- The lower half of the clamp that holds a lift motor on a spray drone's arm; 80,000 a year.
- Datum: where the motor's axis crosses the arm's; x along the arm, z up.
- Arm: carbon tube, 50 mm outside, with a 14 mm hole in its underside on or near the motor's axis. Epoxy fills a gap of 0.05 mm.
- Upper half: meets this piece at z 0, on a footprint of 62 × 84 mm. Four M6 screws come up from below at x ±22, y ±34.
- On two of the four arms a rubber neck hangs below: its flange, 34 × 56 mm, seats at z -45 with two M4 screws at y ±22. Its spigot and a cable go up into the tube's hole.
- Load: up to 560 N of lift, which pulls this piece up against the tube, and 42 N m of motor torque.
- Outdoors, with spray and daily hosing.

One casting serves all four arms, so it always has the seat for the neck. A380 die casting forms the half-round bed, the ribs and the seat in one shot; only the two M4 holes are tapped afterwards.

The bed is 50.5 mm across, which gives the epoxy 0.25 mm all round. The brief's 0.05 mm would make it 50.1 mm, and leave the glue its gap only on paper. As cast, a 50 mm size varies by about ±0.1 mm, and that alone can use up the whole gap: aluminium then touches the carbon and corrodes, and the screws pinch the tube before the halves meet. The epoxy is mixed with 0.1 mm glass beads, which keep the metal off the tube; in the smallest bed, 50.4 mm, they still leave 0.2 mm for the tube's own tolerance. The upper half's designer is asked to open its bed to 50.5 mm too, and the lead engineer has to agree to the thicker epoxy. The bed's wall is 2.75 mm. With the wider gap, a flange 6 mm thick closes metal to metal on the upper half, so the screws can be tightened fully without crushing the tube. Two 3 mm ribs stiffen the flange across the arm.

Below the bed a round boss, 34 mm at its root, reaches down to z -45. It is hollowed out to 27 mm to avoid a thick lump that would shrink porous. A strip across it carries the M4 threads, 9 mm deep. A 14 mm hole leads on to the tube for spigot and cable.

The part in FreeCAD (millimetres):

```python
"""Mount cap."""

import math
import FreeCAD as App
import Part
from FreeCAD import Vector

RIGHT, LEFT = -1, 1
SIDES = (RIGHT, LEFT)
TUBE_D = 50
MOUNT_BOLTS, CAP_BOTTOM, NECK_SCREW = [(x, y) for x in (-22, 22) for y in (-34, 34)], -45, 22
GLUE_LINE = 0.25  # room for the casting's spread, and for 0.1 mm glass beads in the epoxy
PITCH = {4: 0.7}
X, Z = Vector(1, 0, 0), Vector(0, 0, 1)


def tan(angle):
    return math.tan(math.radians(angle))


def rect(x0, x1, y0, y1, z, r=0):
    """A rectangular wire at height z, with corners of radius r."""
    if not r:
        return Part.makePolygon([Vector(x0, y0, z), Vector(x1, y0, z), Vector(x1, y1, z), Vector(x0, y1, z), Vector(x0, y0, z)])
    edges = []
    centres = [(x0 + r, y0 + r), (x1 - r, y0 + r), (x1 - r, y1 - r), (x0 + r, y1 - r)]
    arcs = []
    for k, (cx, cy) in enumerate(centres):
        angles = [math.radians(180 + 90 * k + a) for a in (0, 45, 90)]
        arcs.append([Vector(cx + r * math.cos(a), cy + r * math.sin(a), z) for a in angles])
    for k, arc in enumerate(arcs):
        edges.append(Part.Arc(*arc).toShape())
        edges.append(Part.LineSegment(arc[2], arcs[(k + 1) % 4][0]).toShape())
    return Part.Wire(edges)


def pad(x0, x1, y0, y1, start, end, draft, r=0):
    """Extrudes a rectangle from start to end; it narrows by the draft."""
    by = abs(end - start) * tan(draft)
    foot = rect(x0, x1, y0, y1, start, r)
    tip = rect(x0 + by, x1 - by, y0 + by, y1 - by, end, r and r - by)
    return Part.makeLoft([foot, tip], True, True)


def posts(spots, d, start, end, draft):
    """Round bosses or holes, d across at start."""
    way, high = Z * math.copysign(1, end - start), abs(end - start)
    return [Part.makeCone(d / 2, d / 2 - high * tan(draft), high, Vector(x, y, start), way) for x, y in spots]


def post(d, start, end, draft):
    return posts([(0, 0)], d, start, end, draft)[0]


def tapped_hole(x, y, z, d, depth):
    """A hole tapped upward to this depth, with its drill's point."""
    core = round(d - PITCH[d] + 0.01, 1) / 2
    deep = depth + 2.5 * PITCH[d]
    thread = Part.makeCylinder(d / 2, depth, Vector(x, y, z))
    bore = Part.makeCylinder(core, deep, Vector(x, y, z))
    point = Part.makeCone(core, 0, 0.6 * core, Vector(x, y, z + deep))
    return thread.multiFuse([bore, point]).removeSplitter()


def mount_cap_casting():
    x, y, r = 31, 42, TUBE_D / 2

    saddle = Part.makeCylinder(r + 3, 2 * x - 2, Vector(1 - x, 0, 0), X)
    saddle = saddle.multiFuse([
        Part.makeCone(r, r + 3, 1, Vector(-x, 0, 0), X),
        Part.makeCone(r + 3, r, 1, Vector(x - 1, 0, 0), X),
    ])
    saddle = saddle.common(Part.makeBox(80, 80, 40, Vector(-40, -40, -40))).removeSplitter()

    cap = saddle.fuse(pad(-x, x, -y, y, 0, -6, 3, r=6)).removeSplitter()
    for rib in (-13, 13):
        cap = cap.fuse(pad(rib - 1.5, rib + 1.5, 2 - y, y - 2, -5, -17, 2)).removeSplitter()
    cap = cap.fuse(post(34, -15, CAP_BOTTOM, 1)).removeSplitter()
    cap = cap.fuse(pad(-3.9, 3.9, -NECK_SCREW - 5, NECK_SCREW + 5, -8, CAP_BOTTOM, 0.8, r=3)).removeSplitter()

    cap = cap.cut(post(27, CAP_BOTTOM, -28.5, 2))
    cap = cap.cut(post(14, -30, -20, 2))
    cap = cap.cut(Part.makeCylinder(TUBE_D / 2 + GLUE_LINE, 120, Vector(-60, 0, 0), X))
    for hole in posts(MOUNT_BOLTS, 6.6, 0, -7, -2):
        cap = cap.cut(hole)
    return cap.removeSplitter()


def mount_cap_holes():
    return [tapped_hole(0, side * NECK_SCREW, CAP_BOTTOM, 4, 9) for side in SIDES]


blank = mount_cap_casting()
holes = mount_cap_holes()

piece = blank
for hole in holes:
    piece = piece.cut(hole)

result = piece.removeSplitter()
Part.show(result)
```
